This wall closes the back of a robot's screen housing and carries three trays, the lower two by their front edges.

Datum: the body's vertical axis, y to the rear, z = 0 on the deck.

- Rear face at y = -162, where the lower two trays begin; the top one runs on over the housing to the front panel. Tray undersides at z = 62, 300 and 575; the top tray may rest on the wall.
- Each tray carries 10 kg and may be leaned on with 150 N. The lower two have 1.5 mm brackets beneath them at x = ±130, 24 deep.
- Curved front panel: inside radius 268.8, ending 50 degrees to each side; to be joined by welding.
- Deck: 2 mm steel, may be slotted.
- Display: 4.2 kg, 22 W of heat, on two uprights with M4 nuts at x = ±50, z = 176 and 404. Screws come from behind.
- Its two plugs, at x = 90 and 110, z = 115 to 125, must be reachable by hand from behind.

200 a year, painted after welding.

One sheet of 1.2 mm DC01, laser-cut with all its openings, gets a fold along each side. The returns run forward to y = -173.6, where they meet the inside of the curved panel. They stiffen the wall's edges and give the weld a seat. The wall is 410 mm wide and 575 mm high, so the top tray lies on its upper edge.

Welding needs no fixture for height: two 30 mm tongues drop into the deck, and four slots, 12.3 mm high, set the lower trays' brackets.

A hand hole of 260 x 60 mm is centred at z = 119, on the plugs, with an M4 clinch nut beyond each end for a cover. The cover needs slots too, for it is there that cool air comes in. The display's heat rises, so 20 slots of 34 x 4 mm let it out near the top, at z = 505. Four 4.5 mm holes take the display's screws.

The part in FreeCAD (millimetres):

```python
"""Rear wall. Here z counts from the floor: the deck's top, z = 0 in the brief, is at z = 295."""

import FreeCAD as App
import Part
from FreeCAD import Vector
from math import radians, sin, sqrt

SKIN = 1.2
SHEET = 1.5
DECK_T = 2
FIT_UP = 0.1  # gap at a seam before welding
TONGUE_PLAY = 0.3  # of a tongue in its slot
CLEAR = {3: 3.4, 4: 4.5, 5: 5.5, 6: 6.6}
CLINCH = {3: (4.2, 6.3, 1.5), 4: (5.4, 7.9, 2), 5: (6.4, 8.7, 2), 6: (8.7, 11, 4)}  # shank, body, height
DECK_Z = 293
DECK_TOP = DECK_Z + DECK_T
BODY_R = 270
TRAY_Z = (357, 595, 870)
RIM_T = 2
PANEL_ANGLE = 50
WINDOW_Z = 585
WALL_Y = -162
WALL_W = (BODY_R - RIM_T) * sin(radians(PANEL_ANGLE)) - FIT_UP
WALL_RETURN_Y = -sqrt((BODY_R - SKIN) ** 2 - WALL_W ** 2)
WALL_VENT_Z, WALL_VENTS = 800, (5, 4)
WALL_TONGUE_X, TONGUE_W, TONGUE_L = 100, 30, DECK_T
HATCH_Z = 414
HATCH = (260, 60)
HATCH_SCREW_X = 141
GUSSET = (40, 24)
GUSSET_TONGUE = 12
GUSSET_WALL_X = 130
VESA = 100  # VESA MIS-D 100, M4
HANGER_SCREWS = 228
VENT_L, VENT_W, VENT_PITCH, VENT_ROW = 34, 4, 44, 13
WALL_GUSSETS = [(side * GUSSET_WALL_X, z) for z in TRAY_Z[:2] for side in (1, -1)]

CUT_Y = WALL_Y + SKIN / 2  # cutters start in front of the wall
CUT_DEPTH = 2 * SKIN


def rounded_block(half_width, back_y, front_y, radius):
    """Block as high as the wall, with its two upright front edges rounded."""
    height = TRAY_Z[2] - DECK_TOP
    block = Part.makeBox(2 * half_width, front_y - back_y, height, Vector(-half_width, back_y, DECK_TOP))
    edges = [e for e in block.Edges
             if abs(e.BoundBox.ZLength - height) < 0.01 and abs(e.CenterOfMass.y - front_y) < 0.01]
    return block.makeFillet(radius, edges)


def hole(x, z, diameter):
    return Part.makeCylinder(diameter / 2, CUT_DEPTH, Vector(x, CUT_Y, z), Vector(0, -1, 0))


def opening(x, z, width, height):
    return Part.makeBox(width, CUT_DEPTH, height, Vector(x - width / 2, CUT_Y - CUT_DEPTH, z - height / 2))


def tongue_slot(x, z, width, thickness):
    return opening(x, z, thickness + TONGUE_PLAY, width + TONGUE_PLAY)


def vent(x, z):
    r = VENT_W / 2
    s = VENT_L / 2 - r
    a = Vector(x - s, CUT_Y, z - r)
    b = Vector(x + s, CUT_Y, z - r)
    c = Vector(x + s, CUT_Y, z + r)
    d = Vector(x - s, CUT_Y, z + r)
    wire = Part.Wire([
        Part.LineSegment(a, b).toShape(),
        Part.Arc(b, Vector(x + s + r, CUT_Y, z), c).toShape(),
        Part.LineSegment(c, d).toShape(),
        Part.Arc(d, Vector(x - s - r, CUT_Y, z), a).toShape(),
    ])
    return Part.Face(wire).extrude(Vector(0, -CUT_DEPTH, 0))


wall = rounded_block(WALL_W, WALL_RETURN_Y, WALL_Y, 2 * SKIN)
wall = wall.cut(rounded_block(WALL_W - SKIN, WALL_RETURN_Y - 1, WALL_Y - SKIN, SKIN))

tongues = [Part.makeBox(TONGUE_W, SKIN, TONGUE_L, Vector(x - TONGUE_W / 2, WALL_Y - SKIN, DECK_TOP - TONGUE_L))
           for x in (-WALL_TONGUE_X, WALL_TONGUE_X)]
wall = wall.multiFuse(tongues).removeSplitter()

cutters = [hole(i * VESA / 2, WINDOW_Z + j * HANGER_SCREWS / 2, CLEAR[4]) for i in (-1, 1) for j in (-1, 1)]

columns, rows = WALL_VENTS
for i in range(columns):
    for j in range(rows):
        cutters.append(vent((i - (columns - 1) / 2) * VENT_PITCH,
                            WALL_VENT_Z + (j - (rows - 1) / 2) * VENT_ROW))

hatch = opening(0, HATCH_Z, *HATCH)
cutters.append(hatch.makeFillet(10, [e for e in hatch.Edges if abs(e.Length - CUT_DEPTH) < 0.01]))
cutters += [hole(x, HATCH_Z, CLINCH[4][0]) for x in (-HATCH_SCREW_X, HATCH_SCREW_X)]

cutters += [tongue_slot(x, z - GUSSET[1] / 2, GUSSET_TONGUE, SHEET) for x, z in WALL_GUSSETS]

result = wall.cut(cutters)
Part.show(result)
```
